- Six M5 button screws hold a chain sprocket to a plastic wheel hub. This part lies under their heads, on the side away from the sprocket, and saves the plastic from being crushed.
- Datum: the hub's flat face, 59.6 mm across, and its axis.
- Screw holes: six, equally spaced on a 47.6 mm circle. Heads are 9.5 mm across.
- A 36 mm spigot stands 2 mm out of the hub face and holds the wheel's bearing. It must not be loaded.
- A fixed wall stands 21 mm from the hub face.
- The wheel transmits up to 26 N m, or 182 N at each screw, in both directions.
- Four a year.

Plastic creeps under small screw heads, so the load has to be spread over the hub's whole face. One ring for all six screws does it better than six washers and cannot turn.

The ring is 3 mm 6061, laser cut. It is 60 mm outside, which covers the 59.6 mm hub. The 36.5 mm bore clears the spigot by 0.25 mm all round. At 3 mm thick it stands 1 mm above the 2 mm spigot, so the spigot carries nothing.

The heads reach from 19.05 to 28.55 mm radius and the ring from 18.25 to 30, so each head bears fully. The 5.5 mm screw holes are loose, because the hub's own holes locate the screws. With 2.75 mm heads on top, 15 mm remains to the wall.

The part in build123d (millimetres):

```python
"""Hub plate."""

from math import cos, radians, sin
from build123d import *

def polar(radius, angle, origin=(0, 0)):
    return origin[0] + radius * cos(radians(angle)), origin[1] + radius * sin(radians(angle))


def spaced(radius, angles, origin=(0, 0)):
    return [polar(radius, angle, origin) for angle in angles]


CLEAR = {3: 3.4, 4: 4.5, 5: 5.5, 6: 6.6}  # clearance holes, ISO 273
HUB_PILOT = (36, 2)
HUB_BOLT_R = 23.8
HUB_PLATE = (60, HUB_PILOT[0] + 0.5, 3)  # outside, bore, thickness; it spreads the bolts' load over the plastic hub


def holes(points, d):
    with Locations(*points):
        Circle(d / 2, mode=Mode.SUBTRACT)


HUB_BOLTS = spaced(HUB_BOLT_R, range(0, 360, 60))

with BuildPart() as piece:
    with BuildSketch():
        Circle(HUB_PLATE[0] / 2)
        holes([(0, 0)], HUB_PLATE[1])
        holes(HUB_BOLTS, CLEAR[5])
    extrude(amount=HUB_PLATE[2])

result = piece.part
```
